At the front of a 12 mm air cylinder, one piece must close the bore, seal the moving piston rod and stop the piston at full stroke. Measure from its outer face, which bears on a 14 × 1 mm DIN 472 ring.

- Housing: 14 mm diameter for the first 1 mm, then a cone, 30° to the axis, down to the 12 mm bore.
- Inner face: 5.5 mm in, where a urethane ring 10.5 mm across strikes with up to 1.1 kN. A 2 mm air hole in the bore begins 6.5 mm in and stays open.
- Rod: 5.96 mm, sliding at up to 500 mm/s. Separate guides carry its side load, so this part must not.
- Seals: a 6 × 9 × 2 mm U-cup and a 10 × 1 mm O-ring.

Pressure 1.0 MPa, proof 1.5. Yearly need: 20,000.

The rod bore, both seal grooves and the seat must share one axis, so they are turned in one holding from 6061-T6 bar. Only the front face needs a second.

The rod gets a 6 mm hole, 0.02 mm clear each side, and the outside is 0.08 mm smaller than the housing. The collar can therefore float with the rod and leave side load to the guides. Its cone stops 0.15 mm short of the seat so that the ring always enters.

Two seals have to fit in 5.5 mm. The U-cup's groove, 9 mm across, runs from 0.9 to 3.1 mm; the O-ring's, with a 10.4 mm root, from 3.5 to 4.8 mm. Setting them one behind the other avoids a ring of metal only 0.7 mm thick between the two. The smallest section is the slanting neck between the grooves' nearest corners, 0.7 mm apart across the radius and 0.4 mm along the axis. It is 0.81 mm thick, so its area is π × (4.5 + 5.2) × 0.81 = 24.6 mm², and it sees 1,100/24.6 = 45 MPa on average at the stop; 6061-T6 yields at about 240 MPa.

Chamfers at both ends of the hole lead the rod in.

The part in OpenSCAD (millimetres):

```openscad
// Collar.

$fn = 96;

BORE = 12;
STROKE = 10;
OVERTRAVEL = 0.5;  // the stroke is sold as +1.5/0, and the parts between the stops stray by 0.4
LEAD_IN = 0.3;
SHOULDER_BREAK = 0.1;
// leaves room to close the ring round the piston rod
FRONT_MOUTH = 14;
FRONT_RING_DEPTH = 1.5;
FRONT_SEAT = 3.5;
RING_T = 1;
SEAT_CONE = 30;  // every step of the bore leads a seal in
END_FLOAT = 0.15;  // of each closure between its cone and its ring, so that the ring always enters
ROD_D = 6;
PISTON_DEPTH = 21.5;
FRONT_BUMPER_T = 3;
CLOSURE_PLAY = 0.08;  // the housing's anodising takes 0.025 of it; the collar stays bare
ROD_SEAL_AT = 0.9;
ROD_GROOVE_W = 2.2;
ROD_SEAL_D = 9;
GASKET_DEPTH = 0.8;
GASKET_GROOVE_W = 1.3;
COLLAR_GASKET_AT = 3.5;
COLLAR_DEPTH = FRONT_RING_DEPTH + RING_T;
TRAVEL = STROKE + OVERTRAVEL;
COLLAR_L = PISTON_DEPTH - FRONT_BUMPER_T - TRAVEL - COLLAR_DEPTH;

function cone_length(large, small, half_angle) = (large - small) / 2 / tan(half_angle);

// The face to revolve about z, through [diameter, depth] steps.
module half_section(steps) {
    polygon([for (s = steps) [s[0] / 2, -s[1]]]);
}

module groove_section(inner, outer, depth, width) {
    half_section([[inner, depth], [outer, depth], [outer, depth + width], [inner, depth + width]]);
}

// A closure's outside as [diameter, depth] steps from its ring: flange, seat cone and spigot.
function closure_outline(outer, inner, seat, length) =
    let (
        flange = outer - CLOSURE_PLAY,
        spigot = inner - CLOSURE_PLAY,
        cone_at = seat - END_FLOAT
    )
    [
        [flange - 2 * SHOULDER_BREAK, 0],
        [flange, SHOULDER_BREAK],
        [flange, cone_at + cone_length(outer, flange, SEAT_CONE)],
        [spigot, cone_at + cone_length(outer, spigot, SEAT_CONE)],
        [spigot, length - LEAD_IN],
        [spigot - 2 * LEAD_IN, length]
    ];

function collar_outline() =
    closure_outline(FRONT_MOUTH, BORE, FRONT_SEAT - COLLAR_DEPTH, COLLAR_L);

// The rod's hole, with a lead-in at both ends.
function rod_hole_outline() = [
    [ROD_D + 2 * LEAD_IN, COLLAR_L],
    [ROD_D, COLLAR_L - LEAD_IN],
    [ROD_D, LEAD_IN],
    [ROD_D + 2 * LEAD_IN, 0]
];

module collar() {
    rotate_extrude()
        difference() {
            half_section(concat(collar_outline(), rod_hole_outline()));
            groove_section(BORE - 2 * GASKET_DEPTH, BORE, COLLAR_GASKET_AT, GASKET_GROOVE_W);
            groove_section(0, ROD_SEAL_D, ROD_SEAL_AT, ROD_GROOVE_W);
        }
}

collar();
```
